Between the wheels, each track leaves an open loop that would swallow paws, toys and hair. Fill it. Datum: the tub's side wall, midway between the axles and at their height; x outward, y to the rear, z up. The wall leans outward by 1° toward the top.

- Wheels: 18 mm radius at y = ±53.75, from x = 2 to 27.
- Track: x = 5 to 24, with its tooth tips at z = ±14.8. It may flap by 2 mm.
- Two tub bosses, 4.8 mm across with 1.7 mm holes, end at x = 15, y = ±6.5, z = -1.
- A cover plate, 2.4 mm thick, lies on your outer face and hides your fixings. Its legs enter at y = ±13, z = -5 to 1.5, and catch 10 mm behind your outer face, from outside the legs. They are 1.5 mm thick, inward from y = ±13, and their barbs stand out by 0.7.
- Stay within x = 33 with the cover plate on.

A hand may lift the robot here: 13 N upward at the outer face. One shape must serve both sides; 60,000 a year.

At 60,000 a year this is a job for injection moulding. ABS is tough enough for knocks, and the shape is symmetrical front to rear, so one mould serves both sides.

The pod is a round-ended cup, about 58 × 19 mm and 30.2 deep, with 1.8 mm walls and its open side to the tub. It leaves 4 mm to the upper run of teeth, 6 to the lower and 6.5 to the wheels, so a flapping track doesn't touch it. The outer edge is rounded by 2.5 mm.

Two wells lead from the face down to the tub's bosses. Their floors carry the screws, and a conical recess under each centres the pod on its boss. The inner rim stops 0.3 mm from the tub's wall at axle height and 0.1 at the top: when a hand lifts hard, the rim leans on the wall and relieves the screws.

Two windows in the face take the cover's legs, and ribs beside them form the catches, 9.8 deep, which gives the barbs 0.2 of room.

The model, in OpenSCAD:

```openscad
/*
Pod. Fills the track's loop between the wheels; z = 0 is its outer face.

z points outward, x runs along the robot and y is up; the origin lies 1 mm above the axles' height.
POD_ROOT, POD_JOINT and POD_FACE count from the robot's middle, 41 mm inside the tub's wall.
*/

$fn = 96;
eps = 0.01;

SIDES = [1, -1];  // toward the pod's two ends
DRAFT = 1;
RIB_DRAFT = 0.6;
SLOPE = tan(DRAFT);
RIB_SLOPE = tan(RIB_DRAFT);
SKIN = 1.8;
SNAP_ROOM = 0.2;  // past a square barb when its piece is seated
CLEAR = 2.5;
BOSS = 4.8;
HEAD_ROOM = 4.8;
POD_SIZE = [58, 19];
POD_ROOT = 41.3;
POD_FACE = 71.5;
POD_SCREWS = [[-6.5, -2], [6.5, -2]];
POD_JOINT = 56;
BADGE_X = 13;
POD_LEG_Z = [-6, 0.5];
POD_CATCH = 10;

depth = POD_FACE - POD_ROOT;
joint = POD_JOINT - POD_FACE;
length = POD_SIZE[0] + depth * SLOPE;
width = POD_SIZE[1] + depth * SLOPE;
low = POD_LEG_Z[0];
high = POD_LEG_Z[1];

// A drafted stadium with a rounded top edge; inset is measured at the pod's root, foot lengthens it below.
module stadium(inset, top, r, foot = 0) {
    root = width / 2 - inset;
    rim = root - (top + depth) * SLOPE;
    centre = rim + r * SLOPE - r / cos(DRAFT);
    steps = 24;
    hull()
        for (s = SIDES)
            translate([s * (length - width) / 2, 0, 0])
                rotate_extrude()
                    polygon(concat(
                        [[0, top], [0, -depth - foot], [root + foot * SLOPE, -depth - foot]],
                        [for (i = [0:steps])
                            let (a = DRAFT + (90 - DRAFT) * i / steps)
                            [centre + r * cos(a), top - r + r * sin(a)]]
                    ));
}

// A round of diameter d at start, which widens toward the end by its draft.
module rod(at, d, start, end, draft = 0) {
    h = abs(end - start);
    translate([at[0], at[1], start])
        rotate([end < start ? 180 : 0, 0, 0])
            cylinder(h = h, r1 = d / 2, r2 = d / 2 + h * tan(draft));
}

// A rib that hangs from z = 0 and narrows toward its end.
module rib(u0, u1, v0, v1, h) {
    size = [abs(u1 - u0), abs(v1 - v0)];
    loss = 2 * h * RIB_SLOPE;
    translate([(u0 + u1) / 2, (v0 + v1) / 2, 0])
        mirror([0, 0, 1])
            linear_extrude(height = h, scale = [1 - loss / size[0], 1 - loss / size[1]])
                square(size, center = true);
}

module room() {
    difference() {
        stadium(SKIN, -SKIN, 0.8, eps);
        for (at = POD_SCREWS)
            rod(at, HEAD_ROOM + 2.4, joint - 1.2, 0, RIB_DRAFT);
        for (s = SIDES)
            rib(s * (BADGE_X + 0.05), s * (BADGE_X + 1.9), low - 0.5, high + 0.5, POD_CATCH - SNAP_ROOM);
    }
    for (at = POD_SCREWS)
        rod(at, BOSS + 0.2, joint, joint - 1.2 - eps, 8);
}

module pod() {
    difference() {
        stadium(0, 0, 2.5);
        room();
        for (at = POD_SCREWS) {
            rod(at, HEAD_ROOM - 0.2, joint + SKIN, 1, RIB_DRAFT);
            rod(at, CLEAR, joint - 1, joint + 3);
        }
        for (s = SIDES)
            translate([s * (2 * BADGE_X - 2.55) / 2, (low + high) / 2, (0.5 - SKIN) / 2])
                cube([2.65, high - low + 0.5, SKIN + 1.5], center = true);
    }
}

pod();
```
